- Sits between a turning steel spindle and a die-cast aluminium saddle in a hand-tightened filter wrench, and carries the thrust of the tightening screw.
- Datum: the saddle's flat boss face, with a usable diameter of 19 mm. The bore's mouth in it is 12.6 mm.
- Spindle: an 11.92 mm journal through the part, and a plain collar 14 mm in diameter that presses on it, with a 0.4 mm radius between them.
- Axial space between boss and collar: 2.5 mm, of which about 0.5 mm should stay as play.
- Thrust: 1,250 N in use, 2,000 N at worst, while turning slowly by hand.
- Greased at assembly, seldom again; oil and dirt about.
- Quantity: 10,000 a year.

Left to itself, the collar would rub on a ring of aluminium only about 0.6 mm wide. The washer spreads that load and gives the steel a better partner. Phosphor bronze runs well against steel when grease is scarce.

The collar's radius reaches out to 12.72 mm in diameter, so the sharp edge of a plain 12.5 mm bore would ride on it, even when centred, and the washer wouldn't lie flat. So the bore is 12.2 mm, which still runs free on the journal, and has a 0.4 mm chamfer at each end. The chamfer is as wide as the radius, so it just clears it wherever the washer floats, and mustn't be cut smaller.

An outside diameter of 15.5 mm gives 56 mm² on the saddle, so 1,250 N presses with about 22 MPa. On the collar's side the contact is 21 mm², or 59 MPa, which is the bronze's to bear. The thickness of 2 mm leaves the 0.5 mm of play.

A standard M12 washer has a 13 mm bore, loose enough for its edge to ride up the collar's radius, and it is wider than the boss. So this one is drilled, turned, chamfered and parted from bar, then tumbled to take off the burrs.

The model, in FreeCAD:

```python
"""Thrust washer."""

import FreeCAD as App
import Part
from FreeCAD import Vector

THRUST_D, THRUST_T = 15.5, 2
THRUST_BORE = 12.2
BORE_CHAMFER = 0.4  # no less, to clear the radius under the spindle's collar

washer = Part.makeCylinder(THRUST_D / 2, THRUST_T).cut(
    Part.makeCylinder(THRUST_BORE / 2, THRUST_T + 2, Vector(0, 0, -1))
)
bore_edges = [  # both ends of the bore
    e
    for e in washer.Edges
    if isinstance(e.Curve, Part.Circle) and abs(e.Curve.Radius - THRUST_BORE / 2) < 1e-6
]
result = washer.makeChamfer(BORE_CHAMFER, bore_edges)
Part.show(result)
```
